- Screens a small amplifier board that measures picoampere currents, inside an instrument full of motors and mains wiring.
- Datum: the board's middle, on the steel wall that carries it; z away from the wall.
- Board: 76 x 44, from z 8.5 to 10.1. Its parts and mated plugs stand up to 18 above it.
- Two plugs, at x ±27, y 0, lead straight away from the wall. They are under 16 across and must pass when the screen is taken off. Snap bushings for 19 mm holes guard the leads.
- Wall: M3 nuts at x ±49, y 0; it is earthed.
- Warm, dry air; no load beyond its own weight.
- One per instrument, 500 a year.

The screen has to be conductive, closed on five sides and earthed through the wall. Galvanised steel of 1 mm does this, needs no paint that would insulate its feet, and is folded from one laser-cut blank.

The can is 84 x 52 outside and 32 high. That leaves 3 mm round the board and 21 mm above it for parts and plugs. Two sides end in outward feet with one M3 hole each, which press on the bare wall and make the earth contact. The other two sides stop 1 mm short of the wall, so only the feet bear.

Two 19 mm holes in the roof take the bushings. Their 16 mm openings let the plugs through, so the can lifts straight off. The corners stay open by a narrow seam, which is harmless at the slow signals measured here.

CAD program (build123d, mm):

```python
"""Shield. The electrometer's can; origin on the bulkhead."""

import math
from build123d import *

PANEL = 1
CLEAR = {2.5: 2.9, 3: 3.4, 4: 4.5, 5: 5.5}  # clearance holes
SHIELD_BUSHING = 19
SHIELD_HALF, SHIELD_H, SHIELD_SCREWS = (42, 26), 32, 49  # room for the mated plugs, which pass its bushings
PLUGS = {  # keyed sockets, from each board's middle
    "main": {"keypad": (78, 43), "meter": (58, 43), "injector": (42, 43), "detector": (30, 43), "start": (18, 43), "flaps": (2, 43), "igniter": (-15, 43), "carrier": (-40, 43), "bias": (-56, 43), "flame": (-72, 43),
             "flow": (-88, 12), "control": (70, -43), "cooler": (45, -43), "serial": (10, -43), "sync": (-12, -43), "service": (-34, -43), "network": (-56, -43), "probe": (-78, -43)},
    "heater": {"mains": (24, -44), "supply": (8, -44), "oven": (-8, -44), "fan": (-24, -44), "dc": (20, 48), "injector": (0, 48), "detector": (-20, 48), "control": (0, 13), "interlock": (32, 13), "relay": (-32, 13)},
    "meter": {"probe": (-27, 0), "main": (27, 0)},
    "keypad": {"main": (0, -48)},
    "sampler": {"tower": (-33, -25), "flag": (-62, -25), "tower motor": (-6, -25), "carousel flag": (10, -25), "carousel motor": (26, -25), "serial": (46, -25), "power": (62, -25)},
}
X, Y, Z = Vector(1, 0, 0), Vector(0, 1, 0), Vector(0, 0, 1)
STANDING = (Align.CENTER, Align.CENTER, Align.MIN)
CUT = Mode.SUBTRACT


def both(v):
    return -v, v


def level(points, z):
    return [(x, y, z) for x, y in points]


def facing(points, way):
    """A place at each point, its z along way."""
    return [Location(Plane(p, z_dir=way)) for p in points]


def pins(points, way, d, length, mode=Mode.ADD):
    with Locations(*facing(points, way)):
        Cylinder(d / 2, length, align=STANDING, mode=mode)


def holes(points, way, d, depth):
    pins(points, way, d, depth, CUT)


def outline(points):
    """A polygon; a third number rounds that corner."""
    with BuildSketch(mode=Mode.PRIVATE) as sketch:
        with BuildLine():
            ends = []
            for before, corner, after in zip([points[-1], *points], points, [*points[1:], points[0]]):
                at = Vector(*corner[:2])
                if len(corner) < 3 or not corner[2]:
                    ends.append((at, at))
                    continue
                back, ahead = ((Vector(*p[:2]) - at).normalized() for p in (before, after))
                half = math.radians(back.get_angle(ahead)) / 2
                ends.append(tuple(at + way * (corner[2] / math.tan(half)) for way in (back, ahead)))
                ThreePointArc(ends[-1][0], at + (back + ahead).normalized() * (corner[2] / math.sin(half) - corner[2]), ends[-1][1])
            for (_, start), (end, _) in zip(ends, [*ends[1:], ends[0]]):
                if (end - start).length > 1e-6:
                    Line(start, end)
        make_face()
    return sketch.sketch


def strip(path, t):
    """The section of a bent sheet whose metal lies left of the path; a third number is that bend's inside radius, else one thickness."""
    points = [Vector(*p[:2]) for p in path]
    ways = [(b - a).normalized() for a, b in zip(points, points[1:])]
    near, far = [], []
    for corner, at, into, out in zip(path, points, [ways[0], *ways], [*ways, ways[-1]]):
        turn, r = into.cross(out).Z, corner[2] if len(corner) > 2 else t
        other = at + Z.cross(into + out) * (t / (1 + into.dot(out)))
        radii = (0, 0) if abs(turn) < 1e-9 else (r + t, r) if turn > 0 else (r, r + t)
        near.append((at.X, at.Y, radii[0]))
        far.append((other.X, other.Y, radii[1]))
    return outline(near + far[::-1])


def along_x(section, span, mode=Mode.ADD):
    """Extrudes a section in y and z."""
    extrude(Plane.YZ.offset(span[0]) * section, span[1] - span[0], dir=X, mode=mode)


def along_y(section, span, mode=Mode.ADD):
    """Extrudes a section in x and z."""
    extrude(Plane.XZ.offset(-span[0]) * section, span[1] - span[0], dir=Y, mode=mode)


x, y = SHIELD_HALF
with BuildPart() as part:
    along_y(strip([(-x - 13, 0), (1 - x, 0), (1 - x, SHIELD_H - 1), (x - 1, SHIELD_H - 1), (x - 1, 0), (x + 13, 0)], PANEL), both(y - 2.5))
    along_x(strip([(y, 1), (y, SHIELD_H), (-y, SHIELD_H), (-y, 1)], PANEL), both(x - 2.5))
    holes([(s, 0, 0) for s in both(SHIELD_SCREWS)], Z, CLEAR[3], PANEL)
    holes(level(PLUGS["meter"].values(), SHIELD_H), -Z, SHIELD_BUSHING, PANEL)

result = part.part
```
